Inside the hollow pivot of a robot's wrist a small shaft carries drive from a belt pulley to a bevel gear. Positions are in mm from the wrist's centre along the pivot.

- Bevel gear: bore 8, back face at 24, hub cross-drilled Ø3 at 18.5.
- Two 6001 bearings, bore 12, at 27 to 35 and 46.5 to 54.5. They are pressed on, one from each end.
- A hardened ring for a lip seal, 12 × 16 × 13, from 54.5 to 67.5.
- Pulley: bore 12, from 67.5, with a 4 mm keyway for a key 8 long. A washer closes it and bears on the pulley at 76.
- Peak torque 1 N m, reversing, at up to 5,000 rpm. Belt pull 150 N at 72.5.
- The gear must keep its place on the shaft, for quiet running.
- One per arm, 300 a year.

Nearly every diameter belongs to a neighbour, so the work is in the shoulders. The shaft is turned from C45, and its journals are ground to a press fit, 0.01 over 12.

Between the bearings it is Ø15, so each bearing stops on its own side of that collar. Outside the second bearing follow the seal ring and the pulley. An M4 screw in the shaft's end clamps all three against the collar through the washer. For that the shaft ends at 75.7, 0.3 short of the washer's seat.

At the other end it steps down to 8 for the gear, whose back rests on the step at 24 and so keeps its place. A Ø3 pin through hub and shaft takes the torque: 1 N m across 8 mm is 125 N on each side of the pin, or 18 MPa in shear.

The belt bends the shaft most at the outer bearing: 150 × 22 / 170 = 19 MPa. The keyway runs out at the end, so the key slides in with the shaft in place.

The part in CadQuery (millimetres):

```python
"""Cross shaft."""

import math
import cadquery as cq

TIGHT = 0.01                          # goes on every bearing journal (k5)
LEAD = 0.5                            # lead-in chamfer
PITCHES = {3: 0.5, 4: 0.7, 5: 0.8, 6: 1, 8: 1.25, 10: 1.5, 12: 1.75, 14: 1, 32: 1.5}
TAP_DRILLS = {3: 2.5, 4: 3.3, 5: 4.2, 6: 5, 8: 6.8, 10: 8.5, 12: 10.2, 14: 13, 32: 30.5}
KEYS = {4: (8, 2.5, 1.8), 5: (16, 3, 2.3), 6: (25, 3.5, 2.8)}       # DIN 6885: length, depth in the shaft, depth in the hub
POINT = 140                           # drill point

TEETH_WIDE, PULLEY_FLANGE = 10, 1.5
END_RECESS = (16, 3)
BELT_OFFSET = 19.5                    # from a motor's face to the teeth of its pulley
WRIST_MOTOR_Y = 48
GEAR_BACK = 24
FIRST_BEARING = 27
SHAFT_BEARING = (12, 28, 8)
SECOND_BEARING = 46.5
BELT_Y = WRIST_MOTOR_Y + BELT_OFFSET
PULLEY_SEAT = BELT_Y + TEETH_WIDE + PULLEY_FLANGE - END_RECESS[1]                           # where the end washer bears on a wrist pulley
SHAFT_END = PULLEY_SEAT - 0.3
JOURNAL = SHAFT_BEARING[0] + TIGHT
MITRE_BORE, MITRE_PIN_Z, WRIST_KEY = 8, 18.5, 4

gear_r = (MITRE_BORE - 0.02) / 2
journal_r = JOURNAL / 2
collar_r = 15 / 2
profile = [
    (0, 9),
    (gear_r - LEAD, 9),
    (gear_r, 9 + LEAD),
    (gear_r, GEAR_BACK),
    (journal_r - 0.3, GEAR_BACK),
    (journal_r, GEAR_BACK + 0.3),
    (journal_r, FIRST_BEARING + SHAFT_BEARING[2]),
    (collar_r, FIRST_BEARING + SHAFT_BEARING[2]),
    (collar_r, SECOND_BEARING),
    (journal_r, SECOND_BEARING),
    (journal_r, SHAFT_END - LEAD),
    (journal_r - LEAD, SHAFT_END),
    (0, SHAFT_END),
]
shaft = cq.Workplane("XZ").polyline(profile).close().revolve(360, (0, 0, 0), (0, 1, 0))

# gear pin
gear_pin = (
    cq.Workplane("YZ")
    .center(0, MITRE_PIN_Z)
    .circle(3 / 2)
    .extrude(MITRE_BORE / 2 + 0.5, both=True)
)

# keyway, running out of the shaft's end
key_depth = KEYS[WRIST_KEY][1] + 0.5
key_z = SHAFT_END - KEYS[WRIST_KEY][0] + WRIST_KEY / 2
keyway = (
    cq.Workplane("YZ", origin=(6.5 - key_depth, 0, key_z + 9 / 2))
    .slot2D(9 + WRIST_KEY, WRIST_KEY, 90)
    .extrude(key_depth)
)

# end screw
thread, thread_depth = 4, 10
drill_r = TAP_DRILLS[thread] / 2
drilled = thread_depth + 2 * PITCHES[thread]
cone = drill_r / math.tan(math.radians(POINT / 2))
end_screw = (
    cq.Workplane("XZ", origin=(0, 0, SHAFT_END))
    .polyline([
        (0, -drilled - cone),
        (drill_r, -drilled),
        (drill_r, -thread_depth),
        (thread / 2, -thread_depth),
        (thread / 2, 0.5),
        (0, 0.5),
    ])
    .close()
    .revolve(360, (0, 0, 0), (0, 1, 0))
)

result = shaft.cut(gear_pin).cut(keyway).cut(end_screw)
```
